Inside the magnet of a motor brake, a setting screw squeezes a coil spring. I need the small piece between the two, so that the turning screw doesn't grind on the spring's end or push it sideways.

The spring is 12 mm outside, of 1.4 mm wire, 25 mm long when free and 11.2 mm when solid, where it pushes with about 90 N. Its far end rests on a flat plate. The screw is M12 with a flat end. Everything sits in a smooth 13 mm bore, along which your piece moves as the brake is set. It's dry in there, with a little dust. One per brake, 3,000 a year.

A round piece this small comes straight off a bar lathe, and 90 N asks nothing of the steel, so I take free-cutting 11SMnPb30, blackened against rust.

It is a disc with a pilot. The disc is 12.8 mm across, 0.1 mm clear of the bore on each side, so it slides freely. The bore doesn't keep it square, for the disc is only 12.96 mm from corner to corner; the spring does, by pressing it against the screw's flat end. At 2 mm thick it gives the screw a flat face to turn on and the spring a full ring to stand on.

The pilot enters the spring, which is 9.2 mm inside. At 8.8 mm it centres the coil with 0.2 mm to spare on each side. It is 3 mm long, far short of the 11.2 mm solid spring, so it never touches the plate at the other end. Its tip has a 0.5 mm chamfer to find the coil.

CAD program (build123d, mm):

```python
"""Spring seat."""

from build123d import *

SEAT_D = 12.8
SEAT_T = 2
SEAT_PILOT_D = 8.8
SEAT_PILOT_L = 3


def turned(*corners):
    """A solid of revolution about z through corners (diameter, z), or (diameter, z, corner radius)."""
    with BuildPart() as body:
        with BuildSketch(Plane.XZ) as section:
            with BuildLine():
                Polyline(*[(c[0] / 2, c[1]) for c in corners], close=True)
            make_face()
            for d, z, r in (c for c in corners if len(c) == 3):
                fillet(section.vertices().sort_by_distance((d / 2, z))[0], r)
        revolve(axis=Axis.Z)
    return body.part


def seat_profile():
    return [(SEAT_PILOT_D - 1, -SEAT_PILOT_L), (SEAT_PILOT_D, 0.5 - SEAT_PILOT_L), (SEAT_PILOT_D, 0), (SEAT_D, 0), (SEAT_D, SEAT_T)]


result = turned((0, -SEAT_PILOT_L), *seat_profile(), (0, SEAT_T))
```
